This rim joins a mower's rubber tyre to its motor hub. Owners can take it off to fit another tread.

Datum: the hub's mounting face, positive outward, in mm.
- Hub: a centring nose of 13.8 diameter, and four M4 threads on a 30 radius. Its body has a 64 radius up to -6, and a flange of 73 radius from -34 to -40.
- Tyre: from -39 to 5, free bore 209 diameter, to be stretched about 2%. It has five pockets, 8 wide and from -36.5 to -15, for the drive, and a lip over the outer edge down to a 96.5 radius.
- Wheel cap: two 5 mm pegs on a 50 radius, opposite each other.

Loads: 220 N upward at the tyre's middle, -17, and 10 N m of torque. Wet grass, stones, sun. Two per mower, 60,000 a year.

The rim needs stiffness and must shrug off water, so it is moulded in glass-filled PP.

The hub fills the middle of the wheel, so the rim is a bowl. A 3 mm web lies on the hub's face with a 14 mm bore on the nose, and a drum reaches back over the hub. The drum is 214 mm across, which stretches the tyre by 2.3%. Its outer edge steps down to a 96 mm radius, where the tyre's lip sits.

Stretch alone could let the tyre creep, so five keys, 8 mm wide and 1.5 mm high, fill its pockets. At 10 N m each carries 10 / (5 x 0.108) = 19 N.

The load acts 17 mm inboard of the web and tries to tip the drum. Ten ribs tie the drum to the bowl, deepest at the drum and shallow near the hub to clear it. Four 4.5 mm holes take the screws and two of 5.8 mm take the cap's pegs.

The part in CadQuery (millimetres):

```python
"""Wheel rim. z runs outward along the axle from the mower's middle; the hub's mounting face lies at z = 196."""

import math
import cadquery as cq

CHASSIS_WALL = 3
LEAST_DRAFT = 0.6
WHEEL_R = 117
DRUM_R = 107
RING_R = 96
DISH_R = 58
TYRE_X = (157, 201)
WHEEL_SCREW_R = 30
WEB_X = 196


def tan(degrees):
    return math.tan(math.radians(degrees))


TYRE_KEYS = 5
DRUM_EDGE = TYRE_X[0] + 2.5  # the keys' pockets in the tyre end here, and keep it from walking off

inner, outer = DRUM_EDGE, TYRE_X[1]
lean, web = (outer - 3 - inner) * tan(LEAST_DRAFT), WEB_X + CHASSIS_WALL
front = [(DRUM_R, inner), (DRUM_R - lean, outer - 3), (RING_R, outer - 3), (RING_R - 0.1, outer), (DISH_R + 8, outer + 3.5), (DISH_R, web - 1), (44, web - 1), (42, web), (7, web)]
back = [(7, WEB_X), (41, WEB_X), (43, WEB_X - 1), (DISH_R + 1, WEB_X - 1), (DISH_R + 9, outer + 0.4), (RING_R - 3.2, outer - 2.7), (RING_R - 3, outer - 6), (DRUM_R - 3.5, outer - 6), (DRUM_R - 3, inner)]
rim = cq.Workplane("XZ").polyline(front + back).close().revolve(360, (0, 0, 0), (0, 1, 0))

# The keys that carry the torque from the rim to the tyre.
drum_keys = (
    cq.Workplane("XY", origin=(0, 0, DRUM_EDGE))
    .polarArray(DRUM_R - 0.25, 0, 360, TYRE_KEYS)
    .rect(3.5, 8)
    .extrude(TYRE_X[1] - 20 - DRUM_EDGE, taper=LEAST_DRAFT)
)
rim = rim.union(drum_keys)

# A drafted rib, thinnest at the inner end, trimmed to the space behind the dish.
rib = (
    cq.Workplane(cq.Plane((WHEEL_R / 2, 0, outer + 4), (1, 0, 0), (0, 0, -1)))
    .rect(WHEEL_R, 1.4 + 2 * (outer + 4 - inner) * tan(LEAST_DRAFT))
    .extrude(outer + 4 - inner, taper=LEAST_DRAFT)
)
spoke = (
    cq.Workplane("XZ")
    .polyline([(DISH_R + 1, WEB_X), (DISH_R + 9, outer + 1.5), (RING_R - 2, outer - 1.5), (RING_R - 2, outer - 5), (DRUM_R - 2, outer - 5), (DRUM_R - 2, inner + 8), (DISH_R + 16, outer - 12)])
    .close()
    .extrude(3, both=True)
    .intersect(rib)
)
for k in range(10):
    rim = rim.union(spoke.rotate((0, 0, 0), (0, 0, 1), (k + 0.5) * 36))

# Holes for the wheel screws and the cap's pegs.
hub_face = cq.Workplane("XY", origin=(0, 0, web))
rim = rim.copyWorkplane(hub_face).polarArray(WHEEL_SCREW_R, 0, 360, 4).hole(4.5)
rim = rim.copyWorkplane(hub_face).polarArray(50, 45, 360, 2).hole(5.8)

result = rim
```
